Design the piston for a 40 H8 air cylinder, 10 bar both ways. Depths in mm run back from its front face, which rests on a flat disc.

- Magnet ring, 28 × 39 × 4: sits behind that disc, which keeps it in.
- Rod: a 10.03 mm spigot comes through from the front. Its end, at 9.22, is riveted out to 12.4 mm over the last 2.1.
- Seal: 40 × 32 × 3, with a 1.8 mm wide crown. The crown must stay ahead of 8.2, or it meets an air drilling.
- Rear bumper: 27 mm across and 3 thick, with a 28.2 × 1 barbed flange at its foot. Its struck face lies at 12.22, and 1 mm should stand proud.

The rod is guided elsewhere. Side load can shift the piston's rear edge by about 0.13 mm, and metal must not touch the bore. Pull on the rod peaks at 1.8 kN as the outward stroke stops. 3,000 a year.

Light, round and full of grooves: I turn it in 6061-T6 and chromate it.

The outside is 39.5 mm, which leaves 0.25 mm a side, about twice the expected shift. Only the seal touches the bore.

At the front, a hub 27.9 mm across and 4.1 mm long takes the magnet with 0.1 mm of play each way, so the disc clamps on the hub and never on the magnet. The seal groove is 3.2 mm wide with a 32 mm root, and ends at 8.42 mm. Centred in it, the crown ends near 7.7 mm, clear of the drilling.

The 10 mm seat opens into a countersink for the riveted end. The shear there is 1,800 / (π × 10 × 2.1) = 27 MPa.

The rear recess is 27 mm across and 2 mm deep, undercut to 28.4 mm for the barb. The total length is 11.22 mm.

The model, in CadQuery:

```python
"""Piston."""

from math import radians, tan
import cadquery as cq

BORE = 40
STROKE = 10
EDGE = 0.3
LEAD_ANGLE = 30  # between the countersink's side and the axis
LEAD_RUN = 1 / tan(radians(LEAD_ANGLE))
BODY_L = 49.5
COLLAR_AT = 0.5
COLLAR_L = 14.5
REAR_BUMPER = (19, 27)
BUMPER_T = 3
BUMPER_SUNK = 2
UNDERCUT = 0.7
UNDERCUT_W = 1.1
BUMPER_PROUD = BUMPER_T - BUMPER_SUNK
RECESS_L = 2
COVER_T = 7
COVER_AT = BODY_L - RECESS_L - COVER_T
MAGNET = (28, 39, 4)  # bore, outside, thickness
MAGNET_PLAY = 0.1
HOLDER_T = 2.28  # stock sheet
HOLDER_AT = COLLAR_AT + COLLAR_L + BUMPER_PROUD
HUB_D = MAGNET[0] - MAGNET_PLAY
HUB_L = MAGNET[2] + MAGNET_PLAY
PISTON_GAP = 0.25  # a side: only the seal touches the bore, and the guide bushes and the collar take the side load
PISTON_D = BORE - 2 * PISTON_GAP
PISTON_AT = HOLDER_AT + HOLDER_T
PISTON_L = COVER_AT - BUMPER_PROUD - STROKE - PISTON_AT
PISTON_EDGE = 1
PISTON_REAR_LAND = 2.8  # keeps the seal off the rear port's drilling, even with the bumper squeezed flat
PISTON_SEAL_ROOT_D = 32
PISTON_SEAL_W = 3
PISTON_SEAL_GROOVE_W = PISTON_SEAL_W + 0.2
PISTON_SEAL_AT = PISTON_L - PISTON_REAR_LAND - PISTON_SEAL_GROOVE_W
PISTON_FRONT = [(HUB_D - 2 * EDGE, 0), (HUB_D, EDGE), (HUB_D, HUB_L), (PISTON_D - 2 * EDGE, HUB_L), (PISTON_D, HUB_L + EDGE)]
SPIGOT_D = 10
RIVET_FLARE = 1.2
RIVET_L = RIVET_FLARE * LEAD_RUN


def half_section(points):
    """The outline to revolve about z, from (diameter, depth) corners."""
    return cq.Workplane("XZ").polyline([(d / 2, -depth) for d, depth in points]).close()


def band(inner_d, outer_d, at, width):
    """The half section of a plain ring or groove."""
    return half_section([(inner_d, at), (outer_d, at), (outer_d, at + width), (inner_d, at + width)])


def bumper_seat(bumper, face_at):
    """The half section of a bumper's undercut recess in a rear face."""
    d, floor = bumper[1], face_at - BUMPER_SUNK
    return half_section([(0, floor), (d + 2 * UNDERCUT, floor), (d + 2 * UNDERCUT, floor + UNDERCUT_W), (d, floor + UNDERCUT_W),
                         (d, face_at - EDGE), (d + 2 * EDGE, face_at), (0, face_at)])


floor = PISTON_L - BUMPER_SUNK
piston = half_section([(0, 0), *PISTON_FRONT, (PISTON_D, PISTON_L - PISTON_EDGE),
                       (PISTON_D - 2 * PISTON_EDGE, PISTON_L), (0, PISTON_L)]).revolve(360, (0, 0, 0), (0, 1, 0))
# Seat for the rod's spigot, countersink for its riveted end
spigot_seat = half_section([(0, 0), (SPIGOT_D + 2 * EDGE, 0), (SPIGOT_D, EDGE), (SPIGOT_D, floor - RIVET_L),
                            (SPIGOT_D + 2 * RIVET_FLARE, floor), (0, floor)])
piston = piston.cut(spigot_seat.revolve(360, (0, 0, 0), (0, 1, 0)))
seal_groove = band(PISTON_SEAL_ROOT_D, BORE, PISTON_SEAL_AT, PISTON_SEAL_GROOVE_W)
piston = piston.cut(seal_groove.revolve(360, (0, 0, 0), (0, 1, 0)))
piston = piston.cut(bumper_seat(REAR_BUMPER, PISTON_L).revolve(360, (0, 0, 0), (0, 1, 0)))

result = piston
```
